Between the hydraulic motor and the bearings of a cutter drive, two oils must be kept apart round a turning sleeve. This stationary cover holds the seal.

Requirements, with heights from the face that it sits on:

- The seat is a steel web with a 200 mm bore, 28 mm deep, and eight M8 threads on 226 mm, 16.5 mm deep.
- Round the seat is a 250 mm bore. The motor begins 22 mm above it.
- The sleeve is 140 mm in diameter, ground, and reaches from 26 mm below to 24 mm above.
- The shaft seal is a 140 x 170 x 15 mm pressure type.
- Hydraulic oil stands above at 3 bar; gear oil below at up to 0.4 bar.
- The sleeve turns at up to 71 rpm.
- It must come out from above. 100 are made a year.

The seal has to run true to the sleeve, so the cover centres itself in the web: a 199.85 mm spigot, 12 mm deep, with an O-ring in a groove. I turn it from a C45 ring blank, then drill and tap it.

It is 20 mm thick, 2 mm less than the space under the motor. The seal is pressed in from above, flush with the top, onto a shoulder 5 mm above the seat. The higher pressure is above, so it pushes the seal onto that shoulder and the cover onto the web. The screws only hold against the gear oil: 0.04 MPa on a 200 mm circle, or 1.3 kN for all eight.

The bore is 144 mm, 2 mm clear of the sleeve all round. Counterbores 9 mm deep sink the 8 mm screw heads below the top. M8 x 25 screws then enter the web by 14 mm. The 249 mm rim drops freely through the 250 mm bore.

Getting it out again takes a pull from above: the O-ring grips the web, and a plain rim, 0.5 mm clear of its bore, would leave nothing to draw the cover by. So two M8 threads go through the rim, opposite each other on the 226 mm circle and midway between screw holes. Two M8 x 40 screws, threaded up to the head, reach 20 mm below the rim, so they bear on the web and lift the 12 mm spigot clear. The threads lie outside the O-ring and open no way between the oils.

The part in CadQuery (millimetres):

```python
"""Upper seal cover."""

import cadquery as cq

EDGE = 1
GLAND_W = 4
GLAND_DEPTH = 2.5
SLIP = 0.15  # play of a spigot
PILOT_D = 250
WEB_D = 200
SPIGOT_H = 12
LIP_SEAL_D = 170
LIP_SEAL_H = 15
UPPER_COVER_T = 20
UPPER_COVER_BORE = 144
WEB_PCD = 226
WEB_N = 8
WEB_M = 8
WEB_SINK = 9
JACK_N = 2  # threads through the rim, for screws that lift the cover off the web
CLEARANCE = {8: 9, 10: 11, 12: 13.5, 16: 17.5, 20: 22}  # ISO 273
COUNTERBORE = {8: 15, 10: 18, 12: 20}


def gland(d, z):
    """An O-ring groove about z, in a spigot of diameter d."""
    return (
        cq.Workplane("XY", origin=(0, 0, z))
        .circle((d + 1) / 2)
        .circle(d / 2 - GLAND_DEPTH)
        .extrude(GLAND_W / 2, both=True)
    )


spigot, rim = WEB_D - SLIP, PILOT_D - 1
cover = (
    cq.Workplane("XY")
    .circle(rim / 2)
    .extrude(UPPER_COVER_T)
    .faces("<Z")
    .workplane()
    .circle(spigot / 2)
    .extrude(SPIGOT_H)
    .faces(">Z")
    .workplane()
    .cboreHole(UPPER_COVER_BORE, LIP_SEAL_D, LIP_SEAL_H)
)
cover = cover.faces(">Z").edges().chamfer(EDGE)
cover = cover.faces("<Z").edges(cq.selectors.RadiusNthSelector(-1)).chamfer(EDGE)
cover = cover.cut(gland(WEB_D, -SPIGOT_H / 2))
cover = (
    cover.faces(">Z")
    .workplane(origin=(0, 0, UPPER_COVER_T))
    .polarArray(WEB_PCD / 2, 0, 360, WEB_N)
    .cboreHole(CLEARANCE[WEB_M], COUNTERBORE[WEB_M], WEB_SINK)
)
cover = (  # jacking threads, drawn at their outside diameter, midway between screw holes
    cover.faces(">Z")
    .workplane(origin=(0, 0, UPPER_COVER_T))
    .polarArray(WEB_PCD / 2, 180 / WEB_N, 360, JACK_N)
    .hole(WEB_M)
)

result = cover
```
